- Ties a slim tower, 1.05 m high, to the edge of a robot deck. The tower's base carries the weight; this piece keeps it upright.
- Datum: on the tower's front face, midway between an M5 thread at x 15 and a 6 mm dowel at x −15 that projects 7 mm.
- Deck: its surface is 13.5 mm below the datum, with M5 threads at x ±35, 24 mm in front of the tower's face.
- The tower must be settable sideways by at least 10 mm each way, staying upright within 2°.
- Load: a 100 N push on the tower's head, 330 mm above the deck with the base 808 mm below it, puts 100 × 1,138 / 808 = 141 N here.
- At most 100 mm wide, clear of neighbouring towers.
- 150 a year, no tooling.

Setting sideways while staying upright asks for one long slot over both screw and dowel. It is 6.1 mm high, a close fit on the 6 mm dowel, and 66 mm long: 2 × (15 + 15) + 6, which gives 15 mm each way. The dowel and the screw's shank, 30 mm apart, limit turning to about 1° until the screw is clamped.

I mill the bracket from 6061 and anodise it. The body is 95.25 mm wide, 24 mm high and 15 mm thick, so the dowel's end stays inside the slot.

At its foot a 4 mm lip reaches 32 mm from the tower's face, with two 5.5 mm holes for the deck screws. At 13.5 mm height, 141 N makes 1,904 N·mm. Even if the lip takes all of it at its holes, where 84 mm of width is left, that is 1,904 / 225 = 8.5 MPa, so the lip can stay thin.

The part in FreeCAD (millimetres):

```python
"""Cross bracket. Its lip is bolted to the deck; the slot lets the tower be set sideways.
The origin is on the back face at half the body's height, 1.5 mm below the brief's datum."""

import FreeCAD as App
import Part
from FreeCAD import Vector

INNER = 95.25                               # the bracket's width: 3 3/4 inch flat bar
CROSS_H = 24
CROSS_T = 15
LIP_D = 32
LIP_T = 4
CROSS_SLOT = (66, 6.1)
CROSS_SLOT_Z = 1.5
DOWN = Vector(0, 0, -1)
SIDES = (-1, 1)


def slot(length, height, z, depth):
    """A slot along x, centred at this z, from the back face (y = 0) to this depth."""
    r = height / 2
    x = length / 2 - r
    top_left, top_right = Vector(-x, 0, z + r), Vector(x, 0, z + r)
    low_left, low_right = Vector(-x, 0, z - r), Vector(x, 0, z - r)
    outline = Part.Wire([
        Part.LineSegment(top_left, top_right).toShape(),
        Part.Arc(top_right, Vector(x + r, 0, z), low_right).toShape(),
        Part.LineSegment(low_right, low_left).toShape(),
        Part.Arc(low_left, Vector(-x - r, 0, z), top_left).toShape(),
    ])
    return Part.Face(outline).extrude(Vector(0, -depth, 0))


DECK_HOLES = [Part.makeCylinder(5.5 / 2, LIP_T, Vector(s * 35, 8 - LIP_D, LIP_T - CROSS_H / 2), DOWN)
              for s in SIDES]               # for M5 deck screws

bracket = Part.makeBox(INNER, CROSS_T, CROSS_H, Vector(-INNER / 2, -CROSS_T, -CROSS_H / 2))
lip = Part.makeBox(INNER, LIP_D, LIP_T, Vector(-INNER / 2, -LIP_D, -CROSS_H / 2))
bracket = bracket.fuse(lip).removeSplitter()
bracket = bracket.cut(slot(*CROSS_SLOT, CROSS_SLOT_Z, CROSS_T))
bracket = bracket.cut(DECK_HOLES)

result = bracket
Part.show(result)
```
